This is the last gear of a servo gearbox; it drives the output shaft. Distances are from the shaft's collar.
- Mate: a 12-tooth pinion, module 4, 12° right-hand helix, profile shift +0.45, at 137.0 mm centres. It spans -12 to 86 mm. The ratio is 4.58.
- Shaft: an 85.06 mm seat with a 2 mm fillet at the collar, and a key 22 mm wide, 63 mm long and 5 mm proud. A spacer bears on the wheel's far side at 70 mm.
- A bevel wheel turns past the rim from 79 mm on.
- The wheel enters the housing edgewise, through an opening 144 x 281 mm.
- 1,180 N m, 3,420 N m at peak, both ways, at 61 rpm, in oil.
- The works has no gear grinder. 300 a year.

A ratio of 4.58 to 12 teeth means 55. The centre distance is exactly that of unshifted gears, so the pinion's +0.45 calls for -0.45 here. The helix is left-hand.

Peak tooth force is 3,420/0.1125 = 30.4 kN. I make the teeth 66 mm wide, from 2 to 68 mm, which leaves 11 mm to the bevel wheel and keeps the whole face on the pinion. The flanks see about 900 MPa at rated torque, so the steel is 16MnCr5: turned, broached, hobbed and case-hardened. Hardening moves the bore by several hundredths, about as much as its whole grip on the shaft, so the bore and the hub's faces are left with stock and ground afterwards, true to the teeth; an ordinary internal grinder does that. With no gear grinder, the flanks are lapped with their pinion, and the two stay a pair.

The bore is 85 mm, 0.06 mm under the shaft. That grip alone holds more than the peak torque, and the key stands by. A 2.5 mm chamfer in the bore clears the collar's fillet. The 126 mm hub stands 2 mm proud of the teeth on each side, so that only it touches collar and spacer. At 229 mm across, the wheel passes the opening.

The part in build123d (millimetres):

```python
"""Output wheel. Z runs along the shaft: the collar's face is at z = -58, the spacer's at z = 12."""

import math
from collections import namedtuple
from build123d import *

Helical = namedtuple("Helical", "module teeth helix shift thinning start end")  # start and end lie along the piece's axis
PRESSURE_ANGLE, ROOT_FILLET = 20, 0.4  # the fillet's height in modules
ROOT_CURVE = [(1, 1), (0.9, 0.45), (0.75, 0.16), (0.5, -0.01), (0.17, -0.02)]  # as the hob leaves it: shares of half a space and of that height
OUTPUT_WHEEL = Helical(4, 55, -12, -0.45, 0.09, -56, 10)


def pitch_radius(gear):
    return gear.module * gear.teeth / 2 / math.cos(math.radians(gear.helix))


def tip_diameter(gear):
    return 2 * (pitch_radius(gear) + gear.module * (1 + gear.shift))


Key = namedtuple("Key", "width height length in_shaft in_hub shaft at")  # DIN 6885 A; at: its middle along the shaft
KEY_EDGE = 0.5  # the keys' chamfer, and the radius in their seats
WHEEL_KEY = Key(22, 14, 63, 9, 5.4, 85, -23.5)
WHEEL_HUB = (-58, 12)
SHOULDER_R = 2


def stepped(start, *steps, edge=1.0, bore=False):
    """A turned outline of (diameter, z) from steps (diameter, end); every outer corner is chamfered."""
    side, points = -1 if bore else 1, []
    for k, (d, end) in enumerate(steps):
        drops = [side * (d - steps[n][0]) / 2 if 0 <= n < len(steps) else 2 * edge for n in (k - 1, k + 1)]
        first, last = [min(edge, math.floor(drop * 6) / 10) if drop > 0.45 else 0 for drop in drops]
        points += [(d - 2 * side * first, start), (d, start + first)] if first else [(d, start)]
        points += [(d, end - last), (d - 2 * side * last, end)] if last else [(d, end)]
        start = end
    return points


def half_section(outside, inside=None):
    """The sketch that is revolved about Z, between two outlines of (diameter, z)."""
    inside = inside or [(0, outside[0][1]), (0, outside[-1][1])]
    with BuildSketch(Plane.XZ) as sketch:
        Polygon(*[(d / 2, z) for d, z in outside + inside[::-1]], align=None)
    return sketch.sketch


def keyway(key):
    with BuildPart() as way:
        Box(key.shaft / 2 + key.in_hub, key.width, 800, align=(Align.MIN, Align.CENTER, Align.CENTER))
        fillet(way.edges().filter_by(Axis.Z), KEY_EDGE)
    return way.part


def involute(base, radius):
    angle = math.acos(min(base / radius, 1))
    return math.tan(angle) - angle


def twist(gear, z):
    """Degrees by which the teeth have wound on at z."""
    return math.degrees((z - gear.start) * math.tan(math.radians(gear.helix)) / pitch_radius(gear))


def helical_gaps(gear):
    """The tooth spaces of a helical gear as one ring; a tooth stands on +X at the gear's start."""
    pitch, slope = pitch_radius(gear), math.tan(math.radians(PRESSURE_ANGLE))
    base = pitch * math.cos(math.atan(slope / math.cos(math.radians(gear.helix))))
    root, top = pitch - gear.module * (1.25 - gear.shift), tip_diameter(gear) / 2 + 0.3
    half = (math.pi / 2 + 2 * gear.shift * slope) / gear.teeth - gear.thinning / 2 / pitch + involute(base, pitch)
    foot = max(base, root + ROOT_FILLET * gear.module)
    flank = [(r, half - involute(base, r)) for r in (foot + (top - foot) * (k / 5) ** 1.5 for k in range(6))]
    space = math.pi / gear.teeth - flank[0][1]  # half a space at the flanks' feet
    gap = [(root + (foot - root) * rise, math.pi / gear.teeth + side * across * space) for side in (-1, 1) for across, rise in ROOT_CURVE[::-side]]
    start, end = gear.start - 0.5, gear.end + 0.5
    with BuildSketch(Plane.XY.offset(start)) as ring:
        Circle(top + 3)
        with BuildLine():
            for k in range(gear.teeth):
                middle = 2 * math.pi * k / gear.teeth + math.radians(twist(gear, start))
                rising, falling = [[(r * math.cos(middle + side * a), r * math.sin(middle + side * a)) for r, a in flank] for side in (-1, 1)]
                floor = [(r * math.cos(middle + a), r * math.sin(middle + a)) for r, a in gap]
                Spline(*rising)
                Line(rising[-1], falling[-1])
                Spline(*falling[::-1])
                Spline(*floor)
        make_face(mode=Mode.SUBTRACT)
    return Solid.extrude_linear_with_rotation(ring.sketch.face(), (0, 0, start), (0, 0, end - start), twist(gear, end) - twist(gear, start))


OUT_WHEEL = stepped(WHEEL_HUB[0], (126, OUTPUT_WHEEL.start), (tip_diameter(OUTPUT_WHEEL), OUTPUT_WHEEL.end), (126, WHEEL_HUB[1])), stepped(WHEEL_HUB[0], (WHEEL_KEY.shaft, WHEEL_HUB[1]), edge=SHOULDER_R + 0.5, bore=True)
blank = OUT_WHEEL
gear = OUTPUT_WHEEL
key = WHEEL_KEY

with BuildPart() as wheel:
    revolve(half_section(*blank), Axis.Z)
    add(keyway(key), mode=Mode.SUBTRACT)
    add(helical_gaps(gear), mode=Mode.SUBTRACT)

result = wheel.part
```
